Behind a stump grinder's wheel, a level plate at axle height catches chips, carries a rubber flap and takes the push of the cylinder that swings the arm. Sizes are behind the axle, and left or right of the wall plate's left face.

- The wall, 15 mm thick, and a hood that reaches 161 mm to the right both end 370 mm behind. Both are welded to the part.
- A 66 mm round bearing eye is welded in, 176 mm behind and 308 mm left.
- A parking-stand socket, 60 mm square with 4 mm walls, stands on top, 224 mm behind and 114 mm left; the stand passes through.
- The gearbox's flange, 118 mm in radius, is on the left.
- A 10 × 40 × 270 mm bar stiffens the front edge.
- The flap is 587 mm wide, its middle 78.5 mm left. Five M12 bolts hold it, 266 and 114 mm left of that middle and 38, 114 and 266 mm right.
- The cylinder can pull forward with 24 kN.
- 300 a year.

The cylinder's pull decides the plate. It acts in the plate's own plane, 308 mm from the wall, so the plate works as a deep beam on edge. The wall holds it from 153 to 370 mm behind the axle. In 8 mm plate these 217 mm alone have a section modulus of 63 cm³, and 24 × 0.308 = 7.4 kN·m gives 118 MPa. S235 is enough.

The front edge at 153 mm clears the gearbox's flange by 35 mm. The eye's 66 mm seat breaks through this edge, so the eye is welded round the rest of its circumference.

The rear is bent down by 75° into a 78 mm lip with five 13.5 mm holes for the flap. The bend also stiffens the long rear edge.

One laser-cut outline includes the recess for wall and hood, a 45° corner beside the hood, and a 52 mm square hole that matches the socket's inside, so a stand can pass through. One bend on the press brake finishes the shape.

The model, in FreeCAD:

```python
"""Deck."""

import math

import FreeCAD as App
import Part
from FreeCAD import Vector

HOOD_R = 370
HOOD_W = 146
WALL_T = 15
DECK_T, DECK_BEND, DECK_FRONT, DECK_REAR = 8, 10, -153, -486  # from the wheel's axis
DECK_LEFT, DECK_RIGHT = 372, -215
DECK_W, DECK_MID = DECK_LEFT - DECK_RIGHT, (DECK_LEFT + DECK_RIGHT) / 2
LIP_L, LIP_ANGLE, LIP_BOLT_AT = 78, 75, 52
LIP_BOLTS, M12_HOLE = (-266, -114, 38, 114, 266), 13.5
SOCKET = 60
SOCKET_WALL = 4
SOCKET_AT = (-224, 114)
EYE_D = 66
EYE_AT = (-176, 308)


def polar(r, angle):
    return r * math.cos(math.radians(angle)), r * math.sin(math.radians(angle))


def prism(points, direction):
    return Part.Face(Part.makePolygon(points + points[:1])).extrude(direction)


def nearest_edge(shape, point):
    return min(shape.Edges, key=lambda e: e.CenterOfMass.distanceToPoint(point))


out, down = polar(LIP_L, LIP_ANGLE)
hood_side = -WALL_T - HOOD_W

# the bent sheet, drawn with sharp corners and then rounded at the bend
half = DECK_T / 2
rise, run = polar(half, LIP_ANGLE)
miter = half * math.tan(math.radians(LIP_ANGLE / 2))
deck = prism(
    [
        Vector(x, DECK_LEFT, z)
        for x, z in [
            (DECK_FRONT, half),
            (DECK_REAR - miter, half),
            (DECK_REAR - out - run, -down + rise),
            (DECK_REAR - out + run, -down - rise),
            (DECK_REAR + miter, -half),
            (DECK_FRONT, -half),
        ]
    ],
    Vector(0, -DECK_W, 0),
)
inner = nearest_edge(deck, Vector(DECK_REAR + miter, DECK_MID, -half))
deck = deck.makeFillet(DECK_BEND, [inner])
outer = nearest_edge(deck, Vector(DECK_REAR - miter, DECK_MID, half))
deck = deck.makeFillet(DECK_BEND + DECK_T, [outer])

hood = prism(
    [
        Vector(x, y, -DECK_T)
        for x, y in [
            (0, 0),
            (-HOOD_R, 0),
            (-HOOD_R, hood_side),
            (-HOOD_R + DECK_RIGHT - hood_side, DECK_RIGHT),
            (0, DECK_RIGHT),
        ]
    ],
    Vector(0, 0, 2 * DECK_T),
)
eye = Part.makeCylinder(EYE_D / 2, 2 * DECK_T, Vector(*EYE_AT, -DECK_T))
socket_w = SOCKET - 2 * SOCKET_WALL
socket = Part.makeBox(
    socket_w,
    socket_w,
    2 * DECK_T,
    Vector(SOCKET_AT[0] - socket_w / 2, SOCKET_AT[1] - socket_w / 2, -DECK_T),
)
upright = [e for e in socket.Edges if abs(e.tangentAt(e.FirstParameter).z) > 0.99]
socket = socket.makeFillet(SOCKET_WALL / 2, upright)
deck = deck.cut(hood).cut(eye).cut(socket)

lip_normal = Vector(
    -math.sin(math.radians(LIP_ANGLE)), 0, math.cos(math.radians(LIP_ANGLE))
)
bolt_out, bolt_down = polar(LIP_BOLT_AT, LIP_ANGLE)
for x in LIP_BOLTS:
    center = Vector(DECK_REAR - bolt_out, DECK_MID - x, -bolt_down)
    deck = deck.cut(
        Part.makeCylinder(
            M12_HOLE / 2, 2 * DECK_T, center - lip_normal * DECK_T, lip_normal
        )
    )

result = deck
Part.show(result)
```
